- Joins one landing leg to the underside of a drone's body.
- Datum: the point where the leg's axis meets the level underside. The leg leans 20° outward from upright.
- Leg: a 16 mm tube, 13 mm inside. Its top end lies 8 mm down the axis from the datum, and a 3.4 mm cross hole, which runs in the plane of the lean, 23 mm down.
- Body: two upright M4 screws come through the floor, 17 mm fore and aft of the datum, and reach 7.5 mm below it. No water may follow them; an O-ring of 4.5 x 1.5 mm is available for each.
- Hard landing: about 1 kN along the leg, and as much across it. In flight the leg carries battery and payload, and pulls down with up to 60 N.
- The leg must come off without touching the body's screws.
- Mud and rain; 1,600 a year.

The leg pushes upward hard, so I do not leave that to a bolt. The 16.15 mm seat is 26 mm deep and ends in a step, where the bore narrows to 12 mm. The tube's end stands on the step, and the M3 cross bolt only takes the 60 N of pull in flight. Two flats, 20 mm apart, seat the bolt's head and nut.

The barrel is 22 mm across, with a wall of 2.9 mm, or 1.9 at the flats. It grows out of a 44 x 26 mm flange. The flange's top is cut 20° off square to the barrel, so it lies flat on the body while the leg leans.

The M4 threads are square to that slanted face. Round each is a recess 7.8 mm across and 1.15 deep, which squeezes the 1.5 mm ring against the body. Threadlocker seals the threads, which are open below. Slanted face and deep bore suit milling from a 6061 block, with the slant cut on an angle plate.

The model, in build123d:

```python
"""Leg socket. Its origin is where the leg's axis meets the body's underside; z runs up the leaning leg, x fore and aft, and -y points outward."""

import math
from build123d import *

SEATED = 0.15
LEAD = 0.5  # lead-in chamfer
CLEAR = {2.5: 2.9, 3: 3.4, 4: 4.5, 5: 5.3}  # clearance holes
CROSS_HOLE = CLEAR[3]  # through socket and leg
LEG_LEAN = 20
LEG_D = 16
SOCKET_L, SOCKET_D, SOCKET_DEPTH, SOCKET_FLANGE, SOCKET_SCREW_X, SOCKET_BOLT, SOCKET_BORE = 34, 22, 26, (44, 26, 8), 17, 23, 12
SOCKET_GROOVE = (7.8, 1.15)
TEE_FLATS = 20


def tan(degrees):
    return math.tan(math.radians(degrees))


def flat(points, plane=Plane.XY):
    """A face through the points, on that plane."""
    return Face(Wire.make_polygon([plane.from_local_coords(p) for p in points]))


def turned(points, mode=Mode.ADD):
    """Revolves a profile of (diameter, z) about Z."""
    revolve(flat([(d / 2, z) for d, z in points], Plane.XZ), Axis.Z, mode=mode)


def cone(d0, d1, start, way, length):
    plane = Plane(start, z_dir=way)
    return Solid.make_cylinder(d0 / 2, length, plane) if d0 == d1 else Solid.make_cone(d0 / 2, d1 / 2, length, plane)


def rod(d, start, way, length, mode=Mode.ADD, draft=0):
    """A round boss or hole from start; with draft it narrows on its way."""
    add(cone(d, d - 2 * length * tan(draft), start, way, length), mode=mode)


def drilled(d, start, way, depth):
    rod(d, start, way, depth, Mode.SUBTRACT)


SOCKET_UP = (0, -math.sin(math.radians(LEG_LEAN)), math.cos(math.radians(LEG_LEAN)))  # upright, as a leg sees it

length, width, depth = SOCKET_FLANGE
with BuildPart() as socket:
    with BuildSketch(Plane.XY.offset(-depth)):
        RectangleRounded(length, width, 9)
    extrude(amount=2 * depth)
    split(bisect_by=Plane((0, 0, 0), z_dir=SOCKET_UP), keep=Keep.BOTTOM)
    with BuildSketch(Plane.XY.offset(-SOCKET_L)):
        Circle(SOCKET_D / 2)
        Rectangle(SOCKET_D, TEE_FLATS, mode=Mode.INTERSECT)
    extrude(amount=SOCKET_L - depth)
    seat = LEG_D + SEATED
    turned([(0, -SOCKET_L), (seat + 2 * LEAD, -SOCKET_L), (seat, LEAD - SOCKET_L), (seat, SOCKET_DEPTH - SOCKET_L), (SOCKET_BORE, SOCKET_DEPTH - SOCKET_L), (SOCKET_BORE, depth), (0, depth)], Mode.SUBTRACT)
    drilled(CROSS_HOLE, (0, -SOCKET_D, -SOCKET_BOLT), (0, 1, 0), 2 * SOCKET_D)
    for x in (-SOCKET_SCREW_X, SOCKET_SCREW_X):
        drilled(4, (x, 0, 0), -Vector(SOCKET_UP), 2 * depth)
        drilled(SOCKET_GROOVE[0], (x, 0, 0), -Vector(SOCKET_UP), SOCKET_GROOVE[1])

result = socket.part
```
